A small hardened steel worm drives each joint of a prosthetic hand. At its motor end it needs a bearing that also takes thrust and lets the fitter set the end float.

Sizes along the worm's axis, from the point under its wheel, positive toward the motor:

- worm: collar 5.8 mm across, with its face at 5.2; beyond it a 3.96 mm journal, ending at 8.5
- housing: aluminium, 7.3 mm bore, which may be opened to 8 mm from 5.9 to 9.6
- gearhead: its face lies at 9.6 and must not be touched
- thrust: 220 N running at up to 270 rpm, 550 N at standstill
- end float: 0.04 mm, set from the motor side before the motor goes in
- grease, no other care; 1,200 a year

Float could be set with shims, but a bush threaded M8 x 0.75 does it without taking the worm out again. One turn is 0.75 mm, so running it up to the collar and easing it by 20 degrees gives 0.04. The worm rubs on the bush and could drag it round, and 20 degrees would take up the whole float. So the thread goes in free of grease, with medium threadlocker that is kept out of the bore, and the float is set before this cures.

I turn it from phosphor bronze, which runs well on hardened steel with grease. The 4.0 mm bore carries the journal. The end face takes the thrust on a ring from 4.3 to 5.8 mm, 11.9 mm² in area: 18 MPa running and 46 at standstill.

A thread centres poorly, so the first 0.9 mm is a plain pilot of 7.26 mm that fits the housing's bore. A relief 1.1 mm long lets the threading tool run out, and 2.3 mm of thread follows, three turns. The bush ends at 9.5, just short of the gearhead. A slot 0.8 wide and 0.9 deep crosses that end. Its floor lies 0.1 mm above the worm's end, so a plain blade can turn it.

The model, in CadQuery:

```python
"""Screw bush. Carries the worm's nose, takes its thrust toward the motor, and sets its end float."""

import cadquery as cq

PLAY = 0.04  # running fits, taken off the shaft
LEAD_IN = 0.3
COLLAR_X = 5.2
NOSE_D = 4
ADJUST_D = 8
ADJUST_PITCH = 0.75
ADJUST_END = 9.5
ADJUST_PILOT = 0.9
ADJUST_RELIEF = 1.1
ADJUST_SLOT = (0.8, 0.9)
CAVITY_D = 7.3

PILOT_R, PILOT_END, RELIEF_R = (CAVITY_D - PLAY) / 2, COLLAR_X + ADJUST_PILOT, ADJUST_D / 2 - 0.7 * ADJUST_PITCH
# (radius, place along the axis)
SCREW_BUSH = [
    (NOSE_D / 2 + LEAD_IN / 2, COLLAR_X),
    (PILOT_R - LEAD_IN / 2, COLLAR_X),
    (PILOT_R, COLLAR_X + LEAD_IN / 2),
    (PILOT_R, PILOT_END),
    (RELIEF_R, PILOT_END),
    (RELIEF_R, PILOT_END + ADJUST_RELIEF),
    (ADJUST_D / 2, PILOT_END + ADJUST_RELIEF),
    (ADJUST_D / 2, ADJUST_END),
    (NOSE_D / 2, ADJUST_END),
    (NOSE_D / 2, COLLAR_X + LEAD_IN / 2),
]

bush = cq.Workplane("XZ").polyline(SCREW_BUSH).close().revolve(360, (0, 0), (0, 1))
slot = (
    cq.Workplane("XY", origin=(0, 0, ADJUST_END - ADJUST_SLOT[1]))
    .rect(2 * ADJUST_D, ADJUST_SLOT[0])
    .extrude(ADJUST_SLOT[1])
)

result = bush.cut(slot)
```
